Design the output-end bell of an 86 mm stepper motor: it carries the motor and holds the front bearing. Datum: stator face on the shaft axis, machine toward −z; sizes in mm.

The machine's bracket meets the bell at z −16, with four 6.5 holes on a 69.6 square and a 60 locating bore, 2 deep or more. Screw heads 10 across sit behind. The stator is 86 square, its corners cut back to 29 from the centre lines, with a 50.2 H6 bore; the air gap is 0.1. Its winding fills an octagon 74 across flats, outside a 55 circle, to z −9.9. The rotor, 50 across, begins at z 2.5.

A 40 × 12 bearing seats its outer ring at −13.5; the shaft there is 17. It brings 395 N radial and 160 N axial. Four M4 pan-head screws, heads 8 × 3.1, pass at (24, −38.5), (−38.5, −24), (−24, 38.5) and (38.5, 24), and must not touch the bracket. 20,000 a year.

Bracket, bearing and stator bore must share one axis, so the bell is die-cast in A380 and then turned on both sides. A 50.19 mm spigot and the 40.02 mm pocket come from one chucking. The 60 mm pilot stands 1.7 mm high on the other side.

The flange is 10 mm thick and square. Behind it the corners are fluted like the stator's, which leaves 5.1 mm from each mounting hole's axis to the nearest wall, just enough for a 10 mm screw head.

The pocket floor is 2.5 mm thick under the outer ring. Inside 33 mm it is cut 0.7 mm deeper, so the inner ring turns free. The shaft hole is 18.5 mm, 0.75 mm clear all round.

Notches 3.8 mm deep sink the 3.1 mm screw heads below the mounting face. The winding room is 12 mm deep with 3° of draft, and blind cores lighten the four ribs without a screw.

CAD program (build123d, mm):

```python
"""Front bell."""

import math
from build123d import *

FRAME = 86
FRONT_L = 16
FLUTE_AT, FLUTE_R, RIB_R = 29, 7.5, 4
TIE_X, TIE_Y, TIE_HOLE = 24, 38.5, 4.5
NOTCH_D, NOTCH_DEPTH = 8.6, 3.8
FLANGE_T, FLANGE_R = 10, 5
MOUNT_PITCH, MOUNT_D = 69.6, 6.5
PILOT_D, PILOT_H = 60, 1.7
DISH_D, DISH_FLOOR_D = 53.5, 50.5
SHAFT_HOLE_D = 18.5
STOCK = 0.4
FLANGE_DRAFT = 2
CORE_DRAFT = 3
ROOM, ROOM_R, CAST_R = 39, 8, 1.5  # half the width of the octagonal room, its corners, its fillets
FRONT_ROOM_DEPTH = 12
SPIGOT_H, SPIGOT_PLAY, HUB_RELIEF, LEAD_IN, EDGE = 1.8, 0.01, 0.3, 0.5, 0.3
POCKET_DEPTH, POCKET_PLAY = 13.5, 0.02
RELIEF_D, RELIEF_DEPTH = 33, 0.7
RIB_CORE_AT, RIB_CORE_D, RIB_FLOOR, PIN_DRAFT = (24.3, 37.6), 5.4, 3, 2.2  # pockets in the four ribs without a screw
ROTOR_D = 50
AIR_GAP = 0.1
BORE_D = ROTOR_D + 2 * AIR_GAP
POLES = 8
POLE_STEP = 360 / POLES
SHOE_R = 28.4
BEARING_D = 40
UP = (Align.CENTER, Align.CENTER, Align.MIN)


def tan(degrees):
    return math.tan(math.radians(degrees))


def row(count, pitch):
    return [(k - (count - 1) / 2) * pitch for k in range(count)]


def level(z):
    return Plane.XY.offset(z)


def downward(z):
    return Plane((0, 0, z), x_dir=(1, 0, 0), z_dir=(0, 0, -1))


def tie_points(hand=1, u=TIE_X, v=TIE_Y):
    """Four points, one beside each corner; hand = -1 gives the tie screws, hand = 1 mirrors them in y, for a sketch that faces -z and for the ribs without a screw."""
    return [(x, y * hand) for x, y in ((u, v), (-v, u), (-u, -v), (v, -u))]


def fluted(width=FRAME):
    """The motor's section: a square with a flute behind each mounting hole."""
    shrink = (FRAME - width) / 2
    with BuildSketch() as section:
        Rectangle(width, width)
        with GridLocations(FRAME, FRAME, 2, 2):
            RectangleRounded(FRAME - 2 * (FLUTE_AT - shrink), FRAME - 2 * (FLUTE_AT - shrink), FLUTE_R + shrink, mode=Mode.SUBTRACT)
        fillet([v for v in section.vertices() if max(abs(v.X), abs(v.Y)) > width / 2 - 0.01], RIB_R - shrink)
    return section.sketch


def octagon(half, radius=0):
    with BuildSketch() as outline:
        RegularPolygon(half, POLES, major_radius=False, rotation=POLE_STEP / 2)
        if radius:
            fillet(outline.vertices(), radius)
    return outline.sketch


def notches(hand):
    """Seats for the screw heads, open to the sides."""
    with BuildSketch() as seats:
        for x, y in tie_points(hand):
            out = Vector(x, 0) if abs(x) > abs(y) else Vector(0, y)
            with Locations(Vector(x, y) + out.normalized() * NOTCH_D / 2):
                SlotCenterToCenter(NOTCH_D, NOTCH_D, rotation=0 if out.X else 90)
    return seats.sketch


def turned(points, corners=(), radius=0):
    """A half section about z, from (r, z) points; the listed corners are rounded."""
    with BuildSketch(Plane.XZ) as half:
        Polygon(*points, align=None)
        if corners:
            fillet([v for v in half.vertices() if any(math.dist((v.X, v.Y), points[k]) < 1e-4 for k in corners)], radius)
    return half.sketch


def cast_room(top, depth, half=ROOM, draft=CORE_DRAFT):
    with BuildPart() as room:
        extrude(downward(top) * octagon(half, ROOM_R), depth, taper=draft)
        fillet(room.edges().group_by(Axis.Z)[0], CAST_R)
    return room.part


def core_pins(points, start, end, d):
    """Tapered pins of the die, d across where they enter the casting at z = start."""
    with BuildPart() as pins:
        with Locations(*[Plane((x, y, start), z_dir=(0, 0, end - start)) for x, y in points]):
            Cone(d / 2, d / 2 - abs(end - start) * tan(PIN_DRAFT), abs(end - start), align=UP)
    return pins.part


def cast_hub(floor, outside, pocket_floor):
    """The bearing hub as cast, and the core that hollows it; floor: z of the room's floor, outside: z of the outer face."""
    tip = BORE_D / 2 + STOCK
    root = tip + (SPIGOT_H - floor) * tan(CORE_DRAFT / 2)
    mouth = BEARING_D / 2 - STOCK * 0.75
    seat = mouth - (SPIGOT_H - pocket_floor) * tan(CORE_DRAFT * 0.8)
    hole = SHAFT_HOLE_D / 2 - STOCK
    hub = turned([(0, floor - 1), (root + 3, floor - 1), (root + 3, floor), (root, floor), (tip, SPIGOT_H), (0, SPIGOT_H)], [3], CAST_R)
    core = turned([(0, outside), (hole - 0.35, outside), (hole, pocket_floor), (seat, pocket_floor), (mouth, SPIGOT_H), (0, SPIGOT_H)], [3], 1)
    return hub, core


def bell_seats():
    """What the lathe takes off a bell in one chucking: the stator's seat with its spigot, and the bearing pocket with the shaft hole."""
    spigot, pocket, hole = (BORE_D - SPIGOT_PLAY) / 2, (BEARING_D + POCKET_PLAY) / 2, SHAFT_HOLE_D / 2
    seat = turned([(spigot, -HUB_RELIEF), (SHOE_R, -HUB_RELIEF), (SHOE_R + 2, 0), (FRAME, 0), (FRAME, SPIGOT_H), (spigot - EDGE, SPIGOT_H), (spigot, SPIGOT_H - EDGE)])
    floor = -POCKET_DEPTH - RELIEF_DEPTH
    bore = turned([(0, -2 * FRONT_L), (hole, -2 * FRONT_L), (hole, floor), (RELIEF_D / 2, floor), (RELIEF_D / 2, -POCKET_DEPTH), (pocket, -POCKET_DEPTH), (pocket, SPIGOT_H - LEAD_IN), (pocket + LEAD_IN, SPIGOT_H), (0, SPIGOT_H)])
    return seat, bore


def front_bell_casting():
    """z = 0 is the face on the stator; the flange lies toward -z."""
    parting, face = FLANGE_T - FRONT_L, -FRONT_L - STOCK
    with BuildPart() as casting:
        with BuildSketch(downward(parting)):
            RectangleRounded(FRAME, FRAME, FLANGE_R)
        extrude(amount=parting - face, taper=FLANGE_DRAFT * 0.75)
        extrude(level(parting) * fluted(), STOCK - parting, taper=FLANGE_DRAFT)
        top, pilot = -FRONT_L - PILOT_H, PILOT_D / 2 + STOCK
        revolve(turned([(0, face), (pilot + 0.1, face), (pilot, top), (0, top)]), Axis.Z)
        revolve(turned([(0, -FRONT_L), (DISH_FLOOR_D / 2, -FRONT_L), (DISH_D / 2, top), (0, top)], [1], 1), Axis.Z, mode=Mode.SUBTRACT)
        add(cast_room(STOCK, FRONT_ROOM_DEPTH + STOCK), mode=Mode.SUBTRACT)
        hub, core = cast_hub(-FRONT_ROOM_DEPTH, -FRONT_L, STOCK - POCKET_DEPTH)
        revolve(hub, Axis.Z)
        revolve(core, Axis.Z, mode=Mode.SUBTRACT)
        extrude(downward(NOTCH_DEPTH - FRONT_L) * notches(1), NOTCH_DEPTH + STOCK, taper=-CORE_DRAFT, mode=Mode.SUBTRACT)
        add(core_pins([(x, y) for x in row(2, MOUNT_PITCH) for y in row(2, MOUNT_PITCH)], face, parting, MOUNT_D - STOCK), mode=Mode.SUBTRACT)
        add(core_pins(tie_points(1, *RIB_CORE_AT), STOCK, RIB_FLOOR - FRONT_L, RIB_CORE_D), mode=Mode.SUBTRACT)
        add(core_pins(tie_points(-1), STOCK, NOTCH_DEPTH - FRONT_L, TIE_HOLE - STOCK / 2), mode=Mode.SUBTRACT)
    return casting.part


with BuildPart() as bell:
    add(front_bell_casting())
    for cut in bell_seats():
        revolve(cut, Axis.Z, mode=Mode.SUBTRACT)
    top, pilot = -FRONT_L - PILOT_H, PILOT_D / 2
    revolve(turned([(pilot, -FRONT_L), (FRAME, -FRONT_L), (FRAME, top), (pilot - EDGE, top), (pilot, top + EDGE)]), Axis.Z, mode=Mode.SUBTRACT)
    with Locations((0, 0, FLANGE_T - FRONT_L)), GridLocations(MOUNT_PITCH, MOUNT_PITCH, 2, 2):
        Hole(MOUNT_D / 2, FLANGE_T)
    with Locations(*tie_points(-1)):
        Hole(TIE_HOLE / 2)

result = bell.part
```
